Each rear corner of the lifter has a fold-out arm with a screw jack at its end. Design the arm's main member.

Datum: the hinge axis, which is upright. The hinge pin is 35 mm. The arm swings between two plates 80 mm apart; of this, two 1.8 mm washers and two 8 mm strengthening plates, on top and below, take their share. Those plates reach 400 mm out. A solid block stands 54 mm behind the axis, and the arm must swing past it. A 12 mm lock pin drops through 55 mm out. At 85 mm a stop screw pokes 2 mm through the upper plate.

The jack's axis is 620 mm out; its nut is a 34.8 mm cylinder, 70 mm long. Design for 11 kN upward there. Mud, rain and knocks. 300 a year.

Washers and plates leave 60.4 mm of height, which suits a 60 × 60 mm square tube. Such a tube may be 0.6 mm over size, though, and only 0.4 mm is free: measure each arm over its plates, and fit thinner washers where it needs them. With an 8 mm wall in S355 the tube stands alone beyond the strengthening plates: 11 kN × 220 mm bends it there to 2,420,000 / 22,700 = 107 MPa. Nearer the hinge the plates share the load.

The metal behind the hinge pin works harder. The pin takes 11 kN × 620 mm as two forces 60 mm apart, 114 kN each, and the lower one pulls at the tube's lower wall and its plate. Behind the pin's hole the wall has 24.4 mm and the plate, which ends 52 mm behind the axis, 34.4 mm. Both are 8 mm thick and shear along two lines: 114,000 / (2 × 8 × 58.8) = 121 MPa. S355 yields in shear at about 205, so the pin does not tear out.

EN 1993-1-8 asks for more behind a pin, though: 114,000 / (2 × 16 × 355) + 2/3 × 35.25 = 33.5 mm. The plate has that, but the tube's wall as drawn is 9 mm short. Beside the hole the rule asks 21.8 mm of the same 16, or 349 mm²; there the plate and the lower half of the tube have about 410.

Behind the hinge the tube ends at 42 mm. Its corners then swing on a 51.6 mm radius and clear the block by about 2 mm. This square end must change: saw the tube 10 mm longer there and mill its end round, on a 52 mm radius about the hinge axis. It still clears the block by 2 mm, and the wall then has 34.4 mm behind the hole. At the other end it runs 40 mm past the jack, which leaves metal round the nut's hole.

The tube is sawn and drilled. The 35 mm hole for the nut goes through both walls, so the nut is held above and below and can be welded at each. The stop screw gets a 9 mm hole in the upper wall only.

The hinge and lock holes, 35.25 and 12.5 mm, are drilled after the plates are welded on, through everything at once.

The part in build123d (millimetres):

```python
"""Rear arm."""

from build123d import *

ARM, ARM_WALL, ARM_R, ARM_NOSE = 60, 8, 12, 40
REAR_EYE = dict(tube=42, doubler=52, r=38)
REAR_ARM = 620
HINGE_HOLE = 35.25
LOCK_R = 55
LOCK_HOLE = 12.5
PEG_R = 85
JACK_NUT_D = 35
CLEAR = {3: 3.4, 4: 4.5, 5: 5.5, 6: 6.6, 8: 9, 10: 11, 12: 13.5, 20: 22}


def aim(origin, axis, across=None):
    """A place whose z runs along axis."""
    return Location(Plane(origin, x_dir=across, z_dir=axis))


X, Y, Z = Vector(1, 0, 0), Vector(0, 1, 0), Vector(0, 0, 1)


def hollow_section(wide, high, wall, r):
    with BuildSketch() as flat:
        RectangleRounded(wide, high, r)
        RectangleRounded(wide - 2 * wall, high - 2 * wall, r - wall, mode=Mode.SUBTRACT)
    return flat.sketch


def holes(d, points, axis=Z, span=(-400, 400)):
    """Holes along an axis; points give the other two coordinates, in the order x, y, z."""
    middle = sum(span) / 2
    spots = [(middle, *p) if axis == X else (p[0], middle, p[1]) if axis == Y else (*p, middle) for p in points]
    with Locations(*[aim(p, axis) for p in spots]):
        Cylinder(d / 2, abs(span[1] - span[0]), mode=Mode.SUBTRACT)


def cross_plate(sketch, x0, x1, mode=Mode.ADD):
    """Stands the sketch in the YZ plane, from x0 to x1."""
    extrude(Plane.YZ.offset(x0) * sketch, amount=x1 - x0, dir=X, mode=mode)


long = REAR_ARM
root = REAR_EYE

with BuildPart() as arm:
    cross_plate(hollow_section(ARM, ARM, ARM_WALL, ARM_R), -root["tube"], long + ARM_NOSE)
    holes(HINGE_HOLE, [(0, 0)])
    holes(LOCK_HOLE, [(LOCK_R, 0)])
    holes(JACK_NUT_D, [(long, 0)])
    holes(CLEAR[8], [(PEG_R, 0)], Z, (0, ARM))

result = arm.part
```
